The removable outer wing panel of a drone is built up on its flat underside, and this piece is that underside: it takes its share of 60 N of lift at 3 g, and 48 are needed a year, for left and right wings. With span measured from the panel's root and chord from the root's leading edge, it bonds to 3 mm ribs every 83 mm from 78 to 576, to an 8 mm spar cap centred at 85 at the root and 101 at 577.5, to a rear spar from 197 to 203, and to a leading edge whose rebate starts at 10 and sweeps to 32. The trailing edge runs from 267 to 225, an aileron fills the span from 79.5 to 491.5 behind 203, an M3 locking screw enters at span 135 and chord 66, the aileron servo's hatch lies flush in the underside from span 266 to 310 and chord 101 to 163, with the servo's arm coming through beside it as far as span 316, and clear film can close any other opening.

It must be light, flat enough to build on and stiff in torsion at the front. It is 1 mm plywood, laser-cut in one piece, so its edges also show where ribs and spars go.

From the leading edge to just behind the spar the sheet is closed and forms the floor of a torsion box. Behind that, six windows are cut between the ribs as far as chord 186, and film covers them, except where the third takes the aileron servo's hatch and arm. They take out about 350 cm², or 25 g. Strips 14 mm wide remain under the ribs between windows, for glue on both sides of 3 mm wood, and a 17 mm strip remains under the rear spar. The end rib stands flush with the sheet's end, on 11.5 mm, and is glued on its inner side only.

The rear edge steps forward to 203 for the aileron. Elsewhere it ends 2 mm short of the trailing edge. The locking screw has a 3.4 mm hole.

Nothing on the sheet is handed, so the same cut, turned over, serves the other wing.

The model, in FreeCAD:

```python
"""Outer lower skin."""

from math import cos, radians, sin, tan

import FreeCAD as App
import Part
from FreeCAD import Vector


def sind(angle):
    return sin(radians(angle))


def cosd(angle):
    return cos(radians(angle))


def tand(angle):
    return tan(radians(angle))


SKIN = 1  # sheeting
PLY = 3  # ribs, formers, trays
GLUE = 0.1
SEAM = 0.3  # between pieces that come apart
M3_CLEAR = 3.4
CHORD = 267
SKIN_START, NOSE_SLOPE = (10, 15), 30  # where the upper skin leaves the leading edge
CAMBER = [(22, 45, 26), (2, 400, 16)]  # the upper line: straight, then radius and angle of the bend
TAIL_SLOPE = sum(bend[2] for bend in CAMBER) - NOSE_SLOPE
LOWER_SHORT = 2  # the lower skin ends under the upper one
TUBE_AT = (66, SKIN + PLY + 10)
WEB_AT, CAP = 85, (8, 3)
RIB_PITCH, FIRST_RIB = 83, 78
RIBS = [FIRST_RIB + k * RIB_PITCH for k in range(7)]
PANEL = RIBS[-1] + PLY / 2
LE_SWEEP, BOX_SWEEP = 22 / PANEL, 16 / PANEL
SLIDE = 20 / PANEL  # toward the tip the upper line slides down the nose's slope: the panel tapers and its skin still bends one way only
DRIFT = (LE_SWEEP - SLIDE * cosd(NOSE_SLOPE), -SLIDE * sind(NOSE_SLOPE))
TE_SWEEP = DRIFT[0] + DRIFT[1] / tand(TAIL_SLOPE)
CAP_STRIP, BAY_BACK = 14, 186
REAR_SPAR = 203
CUT_OUT = (RIBS[0] + PLY / 2, RIBS[5] - PLY / 2)
LOCK_AT = 135


def polygon(*points):
    corners = [Vector(x, y, -SKIN / 2) for x, y in points]
    return Part.Face(Part.makePolygon(corners + corners[:1]))


def box_edge(span):
    return WEB_AT + CAP[0] / 2 + 2 + BOX_SWEEP * span


def bays():
    """The six open bays between the cap strips."""
    edges = [(a + CAP_STRIP / 2, b - CAP_STRIP / 2) for a, b in zip(RIBS, RIBS[1:])]
    edges = [(edges[0][0] + 2, edges[0][1]), *edges[1:-1], (edges[-1][0], edges[-1][1] - 3)]
    return [polygon((a, box_edge(a)), (b, box_edge(b)), (b, BAY_BACK), (a, BAY_BACK)) for a, b in edges]


def panel_plan(root, front, short):
    """An outer skin from above, with the aileron's cut-out and the bays."""
    back = [(x, CHORD - short + TE_SWEEP * x) for x in (PANEL, CUT_OUT[1], CUT_OUT[0], root)]
    plan = polygon((root, front + LE_SWEEP * root), (PANEL, front + LE_SWEEP * PANEL), *back[:2], (CUT_OUT[1], REAR_SPAR), (CUT_OUT[0], REAR_SPAR), *back[2:])
    return plan.cut(bays()).Faces[0]


skin = panel_plan(SEAM + GLUE, SKIN_START[0] + GLUE, LOWER_SHORT).extrude(Vector(0, 0, SKIN))
skin = skin.cut(Part.makeCylinder(M3_CLEAR / 2, SKIN + 2, Vector(LOCK_AT, TUBE_AT[0], -SKIN / 2 - 1)))

result = skin
Part.show(result)
```
